- Closes the oil room of a shoulder gearbox and carries its motor. The axis is horizontal. Distances run outward from the face of the iron housing.
- Housing: recess 376 mm across, then a flat face with 18 M12 threads on a 408 mm circle, two of them at the height of the axis.
- The gearbox's round steel case, 329.9 mm across, stands 10 mm out of that face and centres the plate.
- Motor: face at 45 mm, pilot 130 mm across and 8 long, four M12 on a 215 mm circle at 45° to the vertical. Its gear passes through the middle.
- Motor about 35 kg, peak torque 100 Nm.
- Oil stands 70 mm above the axis. It must be filled, checked and drained from outside.
- Up to 40 K warmer than the hall; hosed down.
- Yearly need: 600.

Two centrings decide the material. An aluminium plate would grow about 0.15 mm more than the steel case over 330 mm and 40 K, and loosen the fit. Ductile iron grows with it. The plate is sand cast round a core, then milled from both sides.

It is 436 mm across. A 330 H7 seat goes over the case, and a 130 H7 bore takes the motor's pilot. The rim is 28 mm thick, with scallops that let the 18 screw heads bear 15 mm above the housing.

The oil room's roof lies at 20 mm. The motor's screw holes reach down to about 17 mm, so a cast boss under each one keeps it blind and dry.

An O-ring groove of 381 to 389 mm lies between the recess and the screws. It is 2.3 mm deep for a 3 mm ring.

Three M16 × 1.5 plugs sit on a 152 mm radius: top for filling, bottom for draining, and one 77.4 mm above the axis for the level. With that plug out, oil settles at the hole's lower lip, half the 14.5 mm core below its middle, and so at the 70 mm needed. A hole with its middle at 71 mm would let the oil down to 64 mm, 6 mm too low.

CAD program (build123d, mm):

```python
"""Motor plate. z runs along the axis, outward from the housing's face; y points up."""

import math
from collections import namedtuple
from functools import cache
from build123d import *

DRAFT = 1  # degrees, on sand castings
LEAD_IN = 1  # chamfer on shaft ends and bores
PITCH = {3: 0.5, 4: 0.7, 5: 0.8, 6: 1, 8: 1.25, 10: 1.5, 12: 1.75, 16: 2, 20: 2.5}
CLEARANCE = {3: 3.4, 4: 4.5, 5: 5.5, 6: 6.6, 8: 9, 10: 11, 12: 13.5, 16: 17.5, 20: 22}
SUNK_HEAD = 2.24  # ISO 10642 head, in diameters
DRILL_POINT = 0.3  # height of a 118 degree point, in diameters
Y = Vector(0, 1, 0)
Z = Vector(0, 0, 1)
Bearing = namedtuple("Bearing", "bore outside width")
Drilled = namedtuple("Drilled", "at along d depth tap thread pitch sunk reamed", defaults=(0, 0, 0, 0, False))
Seat = namedtuple("Seat", "at along d depth cored fit", defaults=(0, False))
Pad = namedtuple("Pad", "at along d bore", defaults=(0,))
Pocket = namedtuple("Pocket", "corners along top floor rim", defaults=(0,))


def tapped(at, along, size, thread, pitch=0, through=False):
    """A tapped hole, whose thread runs out over the tap's lead; a tap that goes through a wall runs on past it."""
    pitch = pitch or PITCH[size]
    thread += 2.5 * pitch * through
    return Drilled(Vector(at), along, math.floor(10 * (size - pitch) + 0.01) / 10, thread + (0.5 if through else 3) * pitch, size, thread, pitch)


def clear(at, along, size, depth, sunk=False):
    return Drilled(Vector(at), along, CLEARANCE[size], depth, sunk=sunk and round(SUNK_HEAD * size, 2))


def plug_hole(at, along, wall):
    """An M16 x 1.5 thread through a wall, for a screw plug."""
    return tapped(at, along, 16, wall, 1.5, through=True)


def spot(u, v, level, axis):
    """The point with the coordinates u, v across an axis (x, y, z in turn) at a level along it."""
    return Vector(level, u, v) if axis.X else Vector(u, level, v) if axis.Y else Vector(u, v, level)


def polar(radius, angle, centre=(0, 0)):
    return centre[0] + radius * math.cos(math.radians(angle)), centre[1] + radius * math.sin(math.radians(angle))


def ring(radius, count, start=0, centre=(0, 0)):
    return [polar(radius, start + 360 * k / count, centre) for k in range(count)]


def bends(corners, inset=0):
    """Start, middle and end of the arc at each corner (u, v, radius) of an outline, drawn in by inset."""
    points = [Vector(u, v) for u, v, _ in corners]
    hand = math.copysign(1, sum(a.cross(b).Z for a, b in zip(points, points[1:] + points[:1])))
    arcs = []
    for k, (point, (*_, radius)) in enumerate(zip(points, corners)):
        come, go = (point - points[k - 1]).normalized(), (points[(k + 1) % len(points)] - point).normalized()
        turn = math.atan2(come.cross(go).Z, come.dot(go))
        point += Z.cross(come + go) * (hand * inset / (1 + come.dot(go)))
        radius = radius and max(radius - inset * hand * math.copysign(1, turn), 0.5)
        reach, bulge = radius * math.tan(abs(turn) / 2), radius * (1 / math.cos(turn / 2) - 1)
        arcs.append((point - come * reach, point + (go - come).normalized() * bulge, point + go * reach))
    return arcs


def outline(corners, level=0, axis=Z, inset=0):
    arcs = [[spot(p.X, p.Y, level, axis) for p in arc] for arc in bends(corners, inset)]
    edges = []
    for arc, following in zip(arcs, arcs[1:] + arcs[:1]):
        if arc[0] != arc[2]:
            edges.append(Edge.make_three_point_arc(*arc))
        edges.append(Edge.make_line(arc[2], following[0]))
    return Wire(edges)


def prism(corners, axis, start, end):
    return Solid.extrude(Face(outline(corners, start, axis)), spot(0, 0, end - start, axis))


def spun(corners, at=(0, 0, 0), along=Z):
    """The solid of revolution of an outline (radius, height, corner radius)."""
    face = Face(outline([(*c, 0)[:3] for c in corners], 0, Y))
    return Solid.revolve(face, 360, Axis.Z).transform_shape(Plane(Vector(at), z_dir=along).reverse_transform)


def boss(at, along, d, length, edge=0, draft=DRAFT):
    """A drafted boss, d across at its end."""
    return spun([(0, 0), (d / 2 + length * math.tan(math.radians(draft)), 0), (d / 2, length, edge), (0, length)], at, along)


def cutter(feature):
    """The room that a machined feature takes."""
    if isinstance(feature, Pocket):
        return prism(feature.corners, feature.along, feature.top, feature.floor)
    r = feature.d / 2
    if isinstance(feature, Seat):
        mouth = [(r, LEAD_IN), (r + LEAD_IN, 0)] if feature.fit else [(r, 0)]
        return spun([(0, 0), (0, feature.depth), (r, feature.depth), *mouth], feature.at, feature.along)
    mouth = [(r, 0)]
    if feature.tap:
        mouth = [(feature.tap / 2, feature.thread), (feature.tap / 2, 0)]
    elif feature.sunk:
        mouth = [(r, feature.sunk / 2 - r), (feature.sunk / 2, 0)]
    return spun([(0, 0), (0, feature.depth + DRILL_POINT * feature.d), (r, feature.depth), *mouth], feature.at, feature.along)


def cut(*solids):
    add(list(solids), mode=Mode.SUBTRACT)


def machine(*groups):
    """Cuts holes, seats and pockets into the part that is being built."""
    for group in groups:
        cut(*(cutter(f) for f in group if not isinstance(f, Pad)))


Motor = namedtuple("Motor", "side bevel pilot circle screw bore flange housing case cover front rear shaft_d shaft_l key brake_key")
AXIS_MOTOR = Motor(180, 30, 130, 215, 12, 160, 18, 175, 240, 280, Bearing(40, 80, 18), Bearing(30, 62, 16), 32, 55, (10, 8, 32), (8, 7, 32))
CASE_D = 330
PLATE_D, PLATE_SCREWS = 436, ring(204, 18, 0)
PLATE_T, PLATE_RIM, PLATE_SEAT, PLATE_PILOT, PLATE_DRAFT = 45, 28, 15, 10, 1.5
PLATE_SECTION = [(0, 0), (PLATE_D / 2, 0), (PLATE_D / 2 - PLATE_DRAFT, PLATE_RIM, 4), (190, PLATE_RIM, 3), (182, 38, 12), (132, 42, 3), (128, PLATE_T), (0, PLATE_T)]
PLUG_SPOTS, PLUG_Z = [polar(152, a) for a in (90, 149.4, 270)], 35  # filler, level and drain; the level hole's lower lip is 70 above the axis
PLATE_ROOF, PLATE_BOSSES = 20, ring(AXIS_MOTOR.circle / 2, 4, 45)  # the oil room, and the bosses in it that keep the motor's screw holes blind
PLATE_GROOVE = (381, 389, 2.3)  # for an O-ring of 3: diameters and depth
PLATE_SEATS = [Seat(Z * PLATE_T, -Z, AXIS_MOTOR.pilot, PLATE_T - PLATE_ROOF, AXIS_MOTOR.pilot - 6, True), Seat(Z * 0, Z, CASE_D, PLATE_PILOT + 1, CASE_D - 6, True),
               *(Seat(Vector(x, y, PLATE_SEAT + 2), -Z, 31, 2) for x, y in PLATE_SCREWS), *(Seat(Vector(x, y, PLATE_T - 2), -Z, 32, PLATE_T - 2 - PLUG_Z) for x, y in PLUG_SPOTS)]
PLATE_HOLES = [*(clear((x, y, PLATE_SEAT), -Z, 12, PLATE_SEAT + 2) for x, y in PLATE_SCREWS), *(plug_hole((x, y, PLUG_Z), -Z, PLUG_Z - PLATE_ROOF + 1) for x, y in PLUG_SPOTS),
               *(tapped((x, y, PLATE_T), -Z, 12, 20) for x, y in PLATE_BOSSES)]


@cache
def plate_casting():
    with BuildPart() as plate:
        add(spun(PLATE_SECTION))
        cut(*(boss((x, y, PLATE_T), -Z, 32, PLATE_T - PLATE_SEAT - 2, draft=2) for x, y in PLATE_SCREWS))
        cut(spun([(0, -1), (CASE_D / 2 - 3, -1), (CASE_D / 2 - 3.5, PLATE_ROOF), (AXIS_MOTOR.pilot / 2 - 3, PLATE_ROOF), (AXIS_MOTOR.pilot / 2 - 4, PLATE_T + 1), (0, PLATE_T + 1)]))
        add([boss((x, y, PLATE_ROOF + 1), -Z, 30, 9, 3, 5) for x, y in PLATE_BOSSES])
    return plate.part


with BuildPart() as plate:
    add(plate_casting())
    machine(PLATE_SEATS, PLATE_HOLES)
    with BuildSketch():
        Circle(PLATE_GROOVE[1] / 2)
        Circle(PLATE_GROOVE[0] / 2, mode=Mode.SUBTRACT)
    extrude(amount=PLATE_GROOVE[2], mode=Mode.SUBTRACT)

result = plate.part
```
